Design the fixed plate against which a brake's friction disc is pressed with 312 N. Its share of the holding torque is 2.9 N m. Datum: the friction face at z 0, with the disc on the negative side.

The disc's lining runs from 47 to 59.6 mm in diameter. A collar on the disc, 43.6 mm across, turns inside the plate and must not touch it. The plate rests at z 0 on three spacers, 5.5 mm across with M3 screws through them, at radius 33 and 90, 210 and 330 degrees. The screws have button heads 1.65 mm high on the plate's far side.

Beyond them a plastic cap lies at z 4.9. Wires in 2.4 mm sleeves pass at radius 38. The air may be damp, and the brake can stand shut for months. We need 8,000 a year.

A flat ring with three holes is quickest blanked from strip. S235 is enough: each screw carries about 104 N of the springs' force and 29 N of the torque.

Stiffness comes from thickness, and the cap limits that. Of the 4.9 mm, the screw heads take 1.65 and I keep 0.45 clear, which leaves a plate of 2.8 mm.

The bore is 46.5 mm. It clears the disc's collar by 1.45 mm all round and still backs the whole lining, which begins at 47 mm. The outside is 72 mm, 0.8 mm inside the wires' sleeves.

That puts the 3.2 mm screw holes only 1.4 mm from the rim, half the plate's thickness. A punch would bulge the edge there, so the holes are drilled. Both faces are ground flat after blanking, and nickel plating keeps the friction face from rusting to the disc.

The model, in CadQuery:

```python
"""Counterplate."""

import math
import cadquery as cq

BRAKE_D = 72
PLATE_T = 2.8
POST_R = 33
POST_ANGLE = 90
SPACER_BORE = 3.2
PLATE_BORE = 46.5


def polar(radius, angle):
    return radius * math.cos(math.radians(angle)), radius * math.sin(math.radians(angle))


def circle_of(radius, count, start):
    return [polar(radius, start + 360 * k / count) for k in range(count)]


POST_AT = circle_of(POST_R, 3, POST_ANGLE)

plate = (
    cq.Workplane("XY")
    .circle(BRAKE_D / 2)
    .circle(PLATE_BORE / 2)
    .pushPoints(POST_AT)
    .circle(SPACER_BORE / 2)
    .extrude(PLATE_T)
)

result = plate
```
